A portal of 575 kg is pushed to and fro by a swinging lever, and this part is where the lever takes hold of it. It sits on top of the portal's steel cross member, which is 60 mm wide.

The lever's tip carries a plastic roller with a vertical axis, 62 mm in diameter and 16 mm high. Measured from the cross member's top face, the roller's underside is at 23 mm and its screw head ends at 20.5 mm. Under load the tip can sink by 10 mm. As the lever swings, the roller shifts 240 mm along the cross member. The lever itself passes 78 mm above the face.

The roller pushes either way across the member with up to 480 N, when the brake falls in. Play at reversal should stay near 1 mm. The floor is hosed down. We need 30 a year.

The roller must push both ways yet slide freely along the member, so it needs two parallel walls. I fold a U from 3 mm stainless 304 sheet. It needs no tooling, stands the water and welds straight to the cross member.

Inside it is 63 mm wide, which gives the 62 mm roller 1 mm of play. The walls rise to 40 mm. The roller's top face is at 39 mm, so it bears over its full height, and it stays between the walls when the tip sinks. The floor's top is at 3 mm. That leaves 17.5 mm under the screw head, and 7.5 mm after a sag of 10 mm.

The roller covers 240 + 62 = 302 mm. A length of 340 mm leaves 19 mm at each end.

The push acts 28 mm above the floor. If 60 mm of wall shares it, the bending stress is 480 x 28 / (60 x 3² / 6) = 149 MPa, below the yield of 304.

CAD program (CadQuery, mm):

```python
"""Roller channel."""

import cadquery as cq

BEND_R = {1.5: 1.5, 2: 2, 3: 4, 4: 5, 5: 6.5, 6: 9}  # inside radius by sheet thickness
ROLLER_D = 62
CHANNEL_T, CHANNEL_H, CHANNEL_L, CHANNEL_PLAY = 3, 40, 340, 1

inside_w = ROLLER_D + CHANNEL_PLAY
inside = (
    cq.Workplane("XY", origin=(0, 0, CHANNEL_T))
    .box(inside_w, CHANNEL_L, CHANNEL_H, centered=(True, True, False))
    .edges("|Y and <Z")
    .fillet(BEND_R[CHANNEL_T])
)
channel = (
    cq.Workplane("XY")
    .box(inside_w + 2 * CHANNEL_T, CHANNEL_L, CHANNEL_H, centered=(True, True, False))
    .edges("|Y and <Z")
    .fillet(BEND_R[CHANNEL_T] + CHANNEL_T)
    .cut(inside)
)

result = channel
```
